Five status lamps sit on a circuit board deep inside a small drone, and the user must see them through a smoked panel on its back. This part brings the light up.
- Lamps in a row across the drone, 3.2 mm apart, on the board's face at z = 23 mm. Keep everything above z = 24 mm.
- The roof under the panel has a hole over each lamp: 1.6 mm across in the middle, 1.9 mm for the other four. Its underside is at about z = 47.3 mm at the outer holes, and the panel's underside at about z = 48.4 mm there.
- Each lamp must read as its own dot.
- It must stay put through a 50 g parcel shock.
- 100,000 a year.

Five clear rods do the job, joined into one piece so that they are fitted in one move. I mould them in clear PC, which guides light along a smooth rod and is tough enough for slender ones: 1.5 mm across and 23.9 mm long, from z = 24.4 to 48.3.

A bridge 15.2 mm long, 2 mm high and 1.8 mm thick joins them at z = 45 to 47. It sits near the top, so its upper face can be glued to the roof and the light has little way left in which to spread. Some will still leak from rod to rod through it.

The roof is arched, and the bridge stops short of it by about 0.3 mm at the outer holes and 0.6 mm in the middle. The glue must be a kind that fills such a gap, and a jig must hold the rods upright and at their height until it has set. Don't push the bridge up against the roof: the outer rods end only 0.1 mm under the panel and would lift it.

The middle rod has 0.1 mm of play and places the guide. The other four have 0.4 mm, so small errors in pitch don't jam it. The mould parts through the middle of the rods, and the gate is on the end of the bridge, out of the light's way.

CAD program (build123d, mm):

```python
"""Light guide. One clear rod for each lamp, along x from its lower end."""

from build123d import *

LAMP_PITCH = 3.2
LAMPS = 5
GUIDE_D, GUIDE_Z, GUIDE_BRIDGE = 1.5, (24.4, 48.3), (45, 47)        # rods from the lamps up to the panel

with BuildPart() as guide:
    with BuildSketch(Plane.YZ), GridLocations(LAMP_PITCH, 0, LAMPS, 1):
        Circle(GUIDE_D / 2)
    extrude(amount=GUIDE_Z[1] - GUIDE_Z[0])
    with Locations((sum(GUIDE_BRIDGE) / 2 - GUIDE_Z[0], 0)):
        Box(GUIDE_BRIDGE[1] - GUIDE_BRIDGE[0], (LAMPS - 1) * LAMP_PITCH + 2.4, GUIDE_D + 0.3)

result = guide.part
```
